- Purpose: turn a servo's screw from its motor pinion at 4.25:1, and act as the screw's thrust collar in one direction.
- Pinion: 8 teeth, module 0.2, 20°, profile shift +0.45, tip 2.15 mm, root 1.15 mm. Shaft centres are 4.3 mm, with scatter and play from about 4.28 to 4.38 mm.
- Pinion position: 0.25 to 2.65 mm in front of the frame's wall.
- Screw end: 1.0 mm (-0.021), diamond-knurled, coming out of a 1.05 mm bearing in that wall.
- The collar face runs on the wall, greased, with 0.06 mm of mean play.
- A circuit board's edge reaches 0.45 mm out from the wall. The board's top is 3.0 mm below the screw and its underside 3.8 mm; nothing may hang lower.
- Loads: 1.04 N mm and 4 N thrust, at 20,000 rpm.
- 200,000 a year, at low cost and mass.

The ratio gives 8 x 4.25 = 34 teeth. PA6 runs quietly at this speed and moulds hub and teeth in one shot. Both are sunk in the same mould half; the gate sits on the outer face, away from the thrust face.

- The tip diameter is 7.3 mm. It reaches 3.65 mm down, below the board's top but above its underside.
- So the disc must stand outside the board. A hub 0.7 mm long puts it 0.31 mm beyond the edge at mean play.
- The hub is 2.1 mm across and forms the thrust face.
- The disc is 1.0 mm wide. Tooth force is 1.04 / 3.4 = 0.31 N, which is light for nylon.
- A root of 6.25 mm leaves 0.1 mm over the pinion's tips at 4.3 mm. Long teeth keep contact when the centres spread.
- The 0.9 mm bore grips the knurl with 0.1 mm of interference, and a chamfer leads it on.

CAD program (CadQuery, mm):

```python
"""Gear. Its origin is the middle of the thrust face, 0.06 in front of the frame's wall at mean play; -z points away from the wall."""

import math
import cadquery as cq

SEAT_D = 1.0
MODULE, PRESSURE_ANGLE = 0.2, 20
GEAR_TEETH = 34
GEAR_SHIFT = -0.25
GEAR_D = 7.3
GEAR_ROOT_D = 6.25
GEAR_W = 1.0
HUB_D, HUB_L = 2.1, 0.7  # the hub keeps the gear 0.31 off the board's edge
PRESS = 0.1  # interference of the gear on its diamond-knurled seat, which holds the screw's thrust one way
LEAD_IN = 0.1
ROOT_R = 0.06


def toothed(teeth, shift, tip_d, root_d):
    """The outline of an involute spur wheel, with a tooth on +x."""
    alpha = math.radians(PRESSURE_ANGLE)
    base_r, root_r, tip_r = MODULE * teeth / 2 * math.cos(alpha), root_d / 2, tip_d / 2

    def flank(r, side, turn):
        roll = math.acos(min(base_r / r, 1))
        half = (math.pi / 2 + 2 * shift * math.tan(alpha)) / teeth + math.tan(alpha) - alpha - math.tan(roll) + roll
        return r * math.cos(turn + side * half), r * math.sin(turn + side * half)

    foot_r, step = root_r + ROOT_R, 2 * math.pi / teeth
    start_r = max(base_r, foot_r)
    mid_r = (start_r + tip_r) / 2
    wheel = cq.Workplane("XY").moveTo(*flank(foot_r, -1, 0))
    for turn in (k * step for k in range(teeth)):
        if foot_r < base_r:
            wheel = wheel.lineTo(*flank(base_r, -1, turn))
        wheel = (
            wheel.threePointArc(flank(mid_r, -1, turn), flank(tip_r, -1, turn))
            .threePointArc(flank(tip_r, 0, turn), flank(tip_r, 1, turn))
            .threePointArc(flank(mid_r, 1, turn), flank(start_r, 1, turn))
        )
        if foot_r < base_r:
            wheel = wheel.lineTo(*flank(foot_r, 1, turn))
        wheel = wheel.threePointArc(flank(root_r, 0, turn + step / 2), flank(foot_r, -1, turn + step))
    return wheel.close()


wheel = toothed(GEAR_TEETH, GEAR_SHIFT, GEAR_D, GEAR_ROOT_D).extrude(-GEAR_W).translate((0, 0, -HUB_L))

gear = (
    cq.Workplane("XY")
    .circle(HUB_D / 2)
    .extrude(-HUB_L)
    .union(wheel)
    .faces(">Z")
    .workplane(origin=(0, 0, 0))
    .hole(SEAT_D - PRESS)
    .faces(">Z")
    .edges(cq.selectors.RadiusNthSelector(0))
    .chamfer(LEAD_IN)
)

result = gear
```
